Inside a turning camera head, one piece must carry the pan bearings, a motor, the cell and the main board. Datum: pan axis and the housing floor it lies on, mm.

- Floor: 27.3 mm hole on the axis; 2.9 mm screws from below at (±40, 18), (-22, -38), (8, -41.5).
- Bearings: two 608 (8 x 22 x 7), undersides at -4.5 and 7.5, under 0.8 N m of tilting moment. A flange turns below, at -5.5.
- Pan motor: face at 4, M3 screws at (5.2, -20.8), (47.2, -20.8), removable. Its 15.2 mm pinion at (26.2, -31.3) lifts out with it.
- Board: underside at 28.2; 2.9 mm screws at (-0.5, -31.5), (47, -31.5), (41.5, 29.5), (-0.5, 17.3).
- Cell: 18.5 x 68, along x, centre (0, 31, 15.4), held between foam pads squeezed to 3.6 mm, on this piece and under the board.
- Second motor: 35 across, hanging at (-32, -8.7) down to 1.
- 20,000 a year, indoors.

The bearings set the standard here. Their centres are 12 mm apart, so 0.8 N m loads each with 67 N, and the hub must stay stiff and true. I mould the piece in PA6-GF30 and bore both seats afterwards to 21.94 mm, a light press fit. A 5 mm thick shoulder between them takes thrust. The hub is 27 mm across, with 2.5 mm of wall round the bearings, and its lower end centres the piece in the floor.

The base plate is 2.5 mm thick. It is cut away round the second motor, which hangs lower than the plate's top.

The board stands on 6.4 mm posts, cored from below to keep their walls even. One is tied to the hub by a rib.

The motor's bosses take M3 inserts, so its screws can be undone often. A 16.5 mm hole lets the pinion out. Ribs 1.7 mm thick rise just past the cell's middle and keep it from rolling.

CAD program (CadQuery, mm):

```python
"""Chassis. The origin is on the pan axis, 20.5 mm below the housing floor (FLOOR_Z) from which the brief measures."""

import math
import cadquery as cq

DRAFT = 1
FINE_DRAFT = 0.5
PILOT_29 = 2.4
BOSS_29 = 6.4
B608 = (8, 22, 7, 12.5)
SEAT_GRIP, SEAT_MOUTH = 0.06, 0.4  # a seat in plastic is bored this much under its bearing, behind a chamfer
MOTOR_D = 35
MOTOR_OFFSET = 10.5
MOTOR_EARS = 42
MODULE, PAN_TEETH, PINION_TEETH = 0.8, 85, 17
PINION_HOLE = 16.5
PAN_CENTRES = MODULE * (PAN_TEETH + PINION_TEETH) / 2
PINION_ANGLE = -50
PINION_AT = (PAN_CENTRES * math.cos(math.radians(PINION_ANGLE)), PAN_CENTRES * math.sin(math.radians(PINION_ANGLE)))
PAN_BEARINGS = (16, 28)  # undersides
HUB_D, HUB_TOP = 27, PAN_BEARINGS[1] + B608[2]
FLOOR_Z = 20.5
WHEEL_TEETH = 36
WORM_D = 9.6
WORM_X, WORM_Y = -32, -(MODULE * WHEEL_TEETH + WORM_D) / 2
TILT_CAN = (WORM_X, WORM_Y + MOTOR_OFFSET)
CHASSIS_TOP, PAN_FACE_Z = 23, 24.5
CHASSIS_SCREWS = [(40, 18), (-40, 18), (-22, -38), (8, -41.5)]
PAN_EARS = [(PINION_AT[0] + s * MOTOR_EARS / 2, PINION_AT[1] + MOTOR_OFFSET) for s in (-1, 1)]
BOARD_Z = 48.7
CELL_D, CELL_L, CELL_Y, CELL_Z = 18.5, 68, 31, (CHASSIS_TOP + BOARD_Z) / 2
BOARD_SCREWS = [(-0.5, -31.5), (47, -31.5), (41.5, 29.5), (-0.5, 17.3)]


def rise(length, angle):
    return length * math.tan(math.radians(angle))


def outline(points):
    """A polygon; the third number rounds that corner."""
    corners = [p[:2] for p in points]
    sketch = cq.Sketch().polygon([*corners, corners[0]])
    for x, y, radius in points:
        sketch = sketch.reset().vertices(cq.selectors.NearestToPointSelector((x, y, 0))).fillet(radius)
    return sketch.reset()


def slab(length, width, start, end, at, draft):
    """Upright walls centred on the given points; they narrow from start by the draft."""
    return cq.Workplane("XY", origin=(0, 0, start)).pushPoints(at).rect(length, width).extrude(end - start, taper=draft)


def rod(d, start, end, at=((0, 0),), draft=0):
    """Round bosses or holes along Z, d across at start."""
    length = abs(end - start)
    base, way = cq.Vector(0, 0, 0), cq.Vector(0, 0, math.copysign(1, end - start))
    if draft:
        solid = cq.Solid.makeCone(d / 2, d / 2 - rise(length, draft), length, base, way)
    else:
        solid = cq.Solid.makeCylinder(d / 2, length, base, way)
    return cq.Workplane("XY", origin=(0, 0, start)).pushPoints(at).eachpoint(lambda loc: solid.moved(loc), True)


def mouth(d, start, way, at=((0, 0),), size=SEAT_MOUTH):
    """The lead-in chamfer of a hole that runs from start the given way."""
    return rod(d + 2 * size, start, start + way * (size + 0.2), at, 45)


def pilot(d, start, end, at):
    """Cored holes for thread-forming screws, with draft and a lead-in."""
    return rod(d + 0.05, start, end, at, FINE_DRAFT).add(mouth(d + 0.05, start, math.copysign(1, end - start), at, 0.3))


plan = [(-27, -46, 5), (31, -46, 4), (37, -35, 2), (51.5, -35, 4), (51.5, 22, 4), (44, 33, 3), (36, 33, 2), (30, 42.5, 3), (-30, 42.5, 3), (-36, 33, 2), (-45, 24, 4),
        (-45, 12, 4), (-18, 12, 3), (-18, -28, 3), (-27, -34, 4)]
seat, root = B608[1] - SEAT_GRIP, CHASSIS_TOP - 0.5

# ribs round the hub
ribs = cq.Workplane("XY", origin=(0, 0, root)).polarArray(17.5, 45, 90, 2).rect(11, 1.8).extrude(4, taper=DRAFT)
long_rib = cq.Workplane("XY", origin=(0, 0, root)).polarArray(23, 245, 360, 1).rect(22, 1.8).extrude(4, taper=DRAFT)

chassis = (
    cq.Workplane("XY", origin=(0, 0, FLOOR_Z))
    .placeSketch(outline(plan))
    .extrude(CHASSIS_TOP - FLOOR_Z, taper=DRAFT)
    .union(rod(HUB_D + 0.4, root, HUB_TOP, draft=DRAFT))
    .union(rod(HUB_D, FLOOR_Z, PAN_BEARINGS[0], draft=DRAFT))  # pilot in the housing's floor
    .union(ribs)
    .union(long_rib)
    .union(rod(BOSS_29 + 0.6, root, 29, CHASSIS_SCREWS, DRAFT))
    .union(rod(BOSS_29, root, BOARD_Z, BOARD_SCREWS, FINE_DRAFT))
    .union(slab(3.6, 3, root, HUB_TOP - 0.5, [(BOARD_SCREWS[3][0], HUB_D / 2 + 0.7)], DRAFT))  # ties that post to the hub
    .union(rod(8, root, PAN_FACE_Z, PAN_EARS, DRAFT))
    .union(rod(PINION_HOLE + 4, root, PAN_FACE_Z, [PINION_AT], DRAFT))
)

# the cell's pocket
chassis = (
    chassis
    .union(slab(56, 1.7, root, CELL_Z + 1, [(0, CELL_Y + side * (CELL_D / 2 + 1)) for side in (-1, 1)], FINE_DRAFT))
    .union(slab(1.7, 8, root, CELL_Z - 3, [(side * (CELL_L / 2 + 1.1), CELL_Y - 2.5) for side in (-1, 1)], FINE_DRAFT))
)

chassis = (
    chassis
    .cut(rod(seat, PAN_BEARINGS[0], PAN_BEARINGS[0] + B608[2]))
    .cut(rod(seat, PAN_BEARINGS[1], HUB_TOP))
    .cut(rod(19.6, PAN_BEARINGS[1], PAN_BEARINGS[0] + B608[2], draft=DRAFT))
    .cut(mouth(seat, PAN_BEARINGS[0], 1))
    .cut(mouth(seat, HUB_TOP, -1))
    .cut(rod(PINION_HOLE, PAN_FACE_Z, FLOOR_Z, [PINION_AT], DRAFT))
    .cut(rod(4, FLOOR_Z, PAN_FACE_Z, PAN_EARS))
    .cut(pilot(PILOT_29, FLOOR_Z, 29, CHASSIS_SCREWS))
    .cut(pilot(PILOT_29, BOARD_Z, BOARD_Z - 9.5, BOARD_SCREWS))
    .cut(rod(3.6, FLOOR_Z, BOARD_Z - 11.5, BOARD_SCREWS, DRAFT))
    .cut(rod(16, CHASSIS_TOP, FLOOR_Z, [(34, 1)], DRAFT))
    .cut(rod(MOTOR_D + 1.6, CHASSIS_TOP, FLOOR_Z, [TILT_CAN], DRAFT))
)

result = chassis
```
